Please design the front half of a bottle-top dispenser's housing. It swivels with the pump and carries the outlet arm. Heights are from the bottle's rim.

The rear half, 54 mm across and 2.5 to 50 high, meets it on the pump's axis; its 1 mm tongues project 1.5 mm, 25.5 mm to each side. Inside is a 37 mm block with a groove 34 mm across, from 5.8 to 8. The loose collar's neck, 49.4 mm across, ends at 5.5 and must not escape upward. A 33 mm guard leaves through the top.

The hollow arm slides down onto the front, 35 mm from the axis. It is 27 mm wide, from 10 to 45. Its inward ribs need 2.1 mm of depth and are at least 18.8 mm apart; its barbs catch at 12. A 13.1 mm valve body at 29.5 and a 5 mm tube at 19 pass into it.

Pulling the outlet's cap puts 12 N on the arm at 164 mm. Splashes of acid and bleach; steam at 121 °C. 20,000 a year.

The shell closes round the block, keeps the collar on and holds the arm. PP bears splashes and steam, and injection moulding forms the rails and ribs together. The mould opens along the arm, with two slides for the rails' grooves; walls are 2 mm.

A rib up to 2.1 mm thick lies in the block's 2.2 mm groove. The collar's neck meets it from below and can't pass. The top opening is 33.5 mm, for the 33 mm guard.

The arm hangs on a T-shaped rail: a neck 18.6 mm wide, and a head 22.4 mm wide that stands 2.1 mm off the face, the depth that the arm's ribs need. The cap's pull gives 12 × 127 = 1,500 N mm. Over 31 mm of rail that is about 50 N at each end. The rail's foot is at 12.1 mm, just above the arm's barbs.

A window 16 by 27 mm through the rail passes the valve body and the tube. Rebates 1.6 mm deep at the seam take the rear half's tongues.

The part in build123d (millimetres):

```python
"""Front shell. Its lower end is at z = 0, 2.5 mm above the bottle's rim; RIM_Z, SHELL_Z and ARM_Z count from the bottle's underside."""

import math
from build123d import *

DRAFT = 0.6
SLOPE = math.tan(math.radians(DRAFT))
WALL = 2
PLAY = 0.3  # moulded running fits, on the diameter
RIM_Z = 240
GROOVE_R, GROOVE_H, GROOVE_W = 17, 5.8, 2.2
SHELL_R, SHELL_Z, SHELL_H, SEAM, LAP = 27, 242.5, 47.5, 0.3, 1.5
ARM_X = 35
ARM_Z = 250
ARM_H = 35
ARM_HALF = 13.5
RAIL_NECK = 9.3
RAIL_HEAD = 11.2
RAIL_L = 2.1
RAIL_FOOT = 2.1
WINDOW_HALF = 8
BELL_D = 33
UP = (Align.CENTER, Align.CENTER, Align.MIN)


def outline(points, on=Plane.XY):
    """A face through (x, y) or (x, y, corner radius) points."""
    clockwise = sum((b[0] - a[0]) * (b[1] + a[1]) for a, b in zip(points, (*points[1:], points[0]))) > 0
    with BuildSketch(on) as sketch:
        Polygon(*[p[:2] for p in points[::-1 if clockwise else 1]], align=None)
        for x, y, *radius in points:
            if radius:
                fillet(sketch.vertices().sort_by_distance((x, y, 0))[0], *radius)
    return sketch.sketch


def spin(*points, on=Plane.XZ, mode=Mode.ADD):
    """Revolves an outline of (radius, height) points."""
    return revolve(outline(points, on), Axis(on.origin, on.y_dir), mode=mode)


def prism(*points, half, mode=Mode.ADD):
    """Extrudes an outline of (x, z) points to both sides."""
    return extrude(outline(points, Plane.XZ.offset(-half)), 2 * half, mode=mode)


def drill(at, way, d, depth, point=False):
    """A hole with a flat floor, or with a 118 degree point beyond its depth."""
    side = Plane(at, z_dir=way).x_dir
    tip = depth + point * d / 2 / math.tan(math.radians(59))
    spin((0, 0), (d / 2, 0), (d / 2, depth), (0, tip), on=Plane(at, x_dir=side, z_dir=side.cross(Vector(way))), mode=Mode.SUBTRACT)


def drafted_disc(radius, low, high, corner=0):
    """Half a cylinder on +x, whose flat faces lean in from the seam; corner rounds its upper edge."""
    lean = SHELL_R * SLOPE
    with BuildPart() as part:
        prism((0, low), (SHELL_R, low + lean), (SHELL_R, high - lean), (0, high), half=SHELL_R + 1)
        Cylinder(radius, 3 * SHELL_H, mode=Mode.INTERSECT)
        if corner:
            fillet([e for e in part.faces().sort_by(Axis.Z)[-1].edges() if e.geom_type != GeomType.LINE], corner)
    return part.part


def half_shell():
    """Its rib lies in the block's groove and keeps the collar on."""
    rib = RIM_Z + GROOVE_H - SHELL_Z + 0.25
    with BuildPart() as part:
        add(drafted_disc(SHELL_R, 0, SHELL_H, 2.5))
        chamfer(part.faces().sort_by(Axis.X)[0].edges(), SEAM)
        add(drafted_disc(SHELL_R - WALL, -1, rib, 0.4), mode=Mode.SUBTRACT)
        add(drafted_disc(SHELL_R - WALL, rib + GROOVE_W - 0.5, SHELL_H - WALL, 0.8), mode=Mode.SUBTRACT)
        drill((0, 0, 0), (0, 0, 1), 2 * GROOVE_R + PLAY, SHELL_H / 2)
        drill((0, 0, SHELL_H), (0, 0, -1), BELL_D + 0.5, SHELL_H / 2)
    return part.part


def laps(extra, way):
    """The tongues that locate the welded seam."""
    with BuildPart() as part:
        with GridLocations(0, 2 * SHELL_R - 1.5 * WALL, 1, 2), Locations((way * (LAP + extra) / 2, 0, SHELL_H / 2 + 1.5)):
            Box(LAP + extra, WALL / 2 + extra, SHELL_H - 12 + extra)
    return part.part


face = Plane.YZ.offset(ARM_X).shift_origin((ARM_X, 0, ARM_Z + ARM_H / 2 - SHELL_Z))
with BuildPart() as part:
    add(half_shell())
    with BuildSketch(face):
        RectangleRounded(2 * ARM_HALF, ARM_H, 0.6)
    extrude(amount=SHELL_R - 5.5 - ARM_X, taper=-DRAFT)
    add(drafted_disc(SHELL_R - WALL, ARM_Z - SHELL_Z - 1, SHELL_H - 2 * WALL), mode=Mode.SUBTRACT)
    # Rails for the arm
    with BuildSketch(face):
        Rectangle(2 * RAIL_HEAD, ARM_H - 2 * RAIL_FOOT)
    extrude(amount=2 * RAIL_L, taper=DRAFT)
    with Locations(face), GridLocations(2 * (RAIL_NECK + 1), 0, 2, 1):
        Box(2, ARM_H, RAIL_L, align=UP, mode=Mode.SUBTRACT)
    with BuildSketch(face.offset(-WALL)):
        RectangleRounded(2 * (ARM_HALF - WALL), ARM_H - 2 * WALL, 0.8)
    extrude(amount=-ARM_X / 2, taper=-DRAFT, mode=Mode.SUBTRACT)
    with BuildSketch(face.offset(2 * RAIL_L)):
        RectangleRounded(2 * WINDOW_HALF, ARM_H - 4 * WALL, 1)
    extrude(amount=-ARM_X / 2, taper=-DRAFT, mode=Mode.SUBTRACT)
    add(laps(0.1, 1), mode=Mode.SUBTRACT)

result = part.part
```
